One reduction step of 2.4 to 1 is used six times in a toy tank, in its wheel drives and its bead launcher. The same piece must serve every place. Heights count from its lower face.

- Input: a 10-tooth pinion, module 0.6, 20 degrees, shift +0.3, with its axis 10.38 mm away, covering heights 0 to 2.7 mm.
- Output: either an unshifted 24-tooth gear at 10.38 mm or a 43-tooth gear, shift +0.3, at 16.25 mm. Both begin at height 3.0 mm, and reach over this piece's input teeth.
- It turns on a fixed 2 mm steel pin, with at least 6.1 mm between stops.
- Speed: up to 5,400 rpm.
- Worst load: 17 N on the output teeth, when the launcher motor stalls.
- Greased, in gear cases or inside the turret.
- 600,000 a year.

A 10-tooth pinion and a step of 2.4 ask for 24 teeth on the input wheel. For the output I repeat the 10-tooth pinion, so that this piece can drive its own twin.

The wheel is 2.7 mm wide. The next gear overlaps it from 3.0 mm up, so 0.3 mm stays free between them. The pinion carries on to 5.8 mm, within the 6.1 mm between the stops, and meets the 43-tooth gear over 2.8 mm.

Ten teeth are weak at the root, so the pinion has a shift of +0.3. At 17 N the root stress is about 17 / (2.8 x 0.6 x 0.3) = 34 MPa, which acetal bears for a brief stall.

Acetal also suits the pin at 5,400 rpm under grease. The bore is 2.1 mm, with a lead-in at the wheel's face, and leaves about 1.4 mm of wall under the pinion's roots. Wheel and pinion come from one moulding, so they can't slip on each other.

The model, in CadQuery:

```python
"""Compound gear."""

import math
import cadquery as cq

PIN_BORE = 2.1
MODULE = 0.6
PRESSURE_ANGLE, THINNING = 20, 0.06  # taken off each tooth, for backlash
Z_PINION, Z_COMPOUND = 10, 24
SHIFT, SHIFTED = 0.3, (Z_PINION,)  # profile shift, and the gears that have it
COMPOUND_LARGE = 2.7
COMPOUND_H = 5.8
LEAD_IN = 0.3


def teeth(count, z, module=MODULE):
    """The outline of an involute gear at height z, with a tooth on +X."""
    shift, angle = SHIFT * (count in SHIFTED), math.radians(PRESSURE_ANGLE)
    pitch = module * count / 2
    base, tip, root = pitch * math.cos(angle), pitch + module * (1 + shift), pitch - module * (1.25 - shift)
    middle = (base + tip) / 2

    def involute(a):
        return math.tan(a) - a

    def half(r):
        """Half the angle that a tooth takes up at radius r."""
        at_pitch = (math.pi / 2 + 2 * shift * math.tan(angle) - THINNING / module) / count
        return at_pitch + involute(angle) - involute(math.acos(min(base / r, 1)))

    def at(r, a):
        return (r * math.cos(a), r * math.sin(a))

    outline = cq.Workplane("XY", origin=(0, 0, z)).moveTo(*at(root, -half(root)))
    for k in range(count):
        a, b = 2 * math.pi * k / count, 2 * math.pi * (k + 1) / count
        outline = (
            outline.lineTo(*at(base, a - half(base)))
            .threePointArc(at(middle, a - half(middle)), at(tip, a - half(tip)))
            .lineTo(*at(tip, a + half(tip)))
            .threePointArc(at(middle, a + half(middle)), at(base, a + half(base)))
            .lineTo(*at(root, a + half(root)))
            .threePointArc(at(root, (a + b) / 2), at(root, b - half(root)))
        )
    return outline.close()


width = COMPOUND_LARGE
height = COMPOUND_H

gear = teeth(Z_COMPOUND, 0).extrude(width)
gear = gear.union(teeth(Z_PINION, width).extrude(height - width))
gear = gear.faces(">Z").workplane(origin=(0, 0, 0)).hole(PIN_BORE)

# The chamfer at the lower mouth of the bore
gear = gear.edges(cq.selectors.NearestToPointSelector((0, 0, 0))).chamfer(LEAD_IN)

result = gear
```
